Two plastic cups in a school building kit turn against each other, and this part holds them together. Measure from the joint plane between them; each cup's face stands 0.15 mm short of it.
- Upper cup: bore 7.25 mm, narrowing to 7.12 mm at 7.6 mm; then a pocket 9 mm across, up to 10.1 mm.
- Lower cup: bore 7.25 mm, narrowing to 7.14 mm at 6.2 mm; then a lip 1.4 mm thick with a 6 mm hole; then a 9 mm pocket, down to 10.1 mm.
- Nothing may stand out of either pocket.
- It goes in from the upper cup in one push, without other parts, and then lets the cups move apart by less than 0.5 mm.
- Pull along the axis: 35 N, when pupils take a model apart. Side load: 1 N.
- Dry, indoors; 16,000 a year.

One push in, then 35 N out: that calls for a headed pin with a split, barbed end. Acetal slides dry in the cups and takes the bend.

The shank is 6.95 mm, and the head, 8.6 by 2 mm, sits 0.5 mm inside its pocket. A 5.8 mm neck passes the lip, and barbs 6.8 mm across catch 0.4 mm a side, 0.15 mm beyond it. Their backs are square, so a pull doesn't squeeze them inward; 35 N on about 4.8 mm² is 7 MPa. With the 0.3 mm gap between the cups, the play is 0.3 + 0.15 = 0.45 mm, and the head stays 0.05 mm inside its pocket. Barbs 0.25 mm beyond the lip would give 0.55 mm: 0.05 mm too much, and enough for the head to rise 0.05 mm out of its pocket.

A slot 2.2 mm wide and 9.9 mm long frees two prongs. Closing the slot doesn't narrow the barbs along it, so I cut them to 5.2 mm that way. For their corners to pass the hole, each prong bends 0.7 mm over 7.9 mm and strains 3 x 1.4 x 0.7 / 7.9² = 4.7 %, which acetal should bear in a single fitting. The tips, 2 mm beyond the barbs' backs, swing in 0.7 + 2 x 1.5 x 0.7 / 7.9 = 0.97 mm each, and the slot leaves them 1.1 mm. A 1.8 mm slot would leave them only 0.9 mm, and they would meet just before the barbs are through. The mould parts along the axis and forms slot and flats directly; a core pin hollows the head end.

The part in CadQuery (millimetres):

```python
"""Pivot pin."""

import math
import cadquery as cq

BODY = 19.8
DRAFT = 1
LEAST_DRAFT = 0.6
HALF = BODY / 2
FLOAT = 0.3
PLATE = 2
PIVOT_D = 6.95
PIVOT_GRIP = 7.6
PIVOT_HEAD = (8.6, 2)
PIVOT_NECK, PIVOT_LIP, PIVOT_PLAY = 5.8, (6, 1.4), 0.15
PIVOT_BARB = 6.8
PIVOT_TIP = 5
PIVOT_SLOT = 2.2  # the prongs' tips swing in 0.97 each as the barbs pass the lip
PIVOT_CORE = 3.4
END_PLAY = FLOAT / 2
UP = (True, True, False)


def lean(depth, angle=DRAFT):
    return depth * math.tan(math.radians(angle))


def post(d, height, angle=LEAST_DRAFT):
    """A drafted round post or hole, d across at z = 0."""
    direction = cq.Vector(0, 0, math.copysign(1, height))
    cone = cq.Solid.makeCone(d / 2, d / 2 - lean(abs(height), angle), abs(height), cq.Vector(0, 0, 0), direction)
    return cq.Workplane(obj=cone)


def make_pivot_pin():
    """A headed pin whose split end snaps behind the far wall"""
    head, top, barb, tip = PIVOT_HEAD[0] / 2, PIVOT_GRIP + PIVOT_HEAD[1], -PIVOT_GRIP - PIVOT_PLAY, -HALF + END_PLAY
    step = PIVOT_LIP[1] + END_PLAY - PIVOT_GRIP
    pin = (
        cq.Workplane("XZ")
        .polyline([(0, tip), (PIVOT_TIP / 2, tip), (PIVOT_BARB / 2, barb - 0.3), (PIVOT_BARB / 2, barb), (PIVOT_NECK / 2, barb), (PIVOT_NECK / 2, step),
                   (PIVOT_D / 2, step), (PIVOT_D / 2, PIVOT_GRIP), (head, PIVOT_GRIP), (head, top - 0.4), (head - 0.4, top), (0, top)])
        .close()
        .revolve(360, (0, 0, 0), (0, 1, 0))
    )
    end = cq.Workplane("XY", origin=(0, 0, tip))
    slot = end.box(PIVOT_SLOT, PIVOT_HEAD[0], HALF, centered=UP)
    flats = end.rarray(1, PIVOT_NECK + PLATE - 0.6, 1, 2).box(PIVOT_BARB, PLATE, barb - tip, centered=UP)
    core = post(PIVOT_CORE, -PIVOT_GRIP).translate((0, 0, top))
    return pin.cut(slot).cut(flats).cut(core)


result = make_pivot_pin()
```
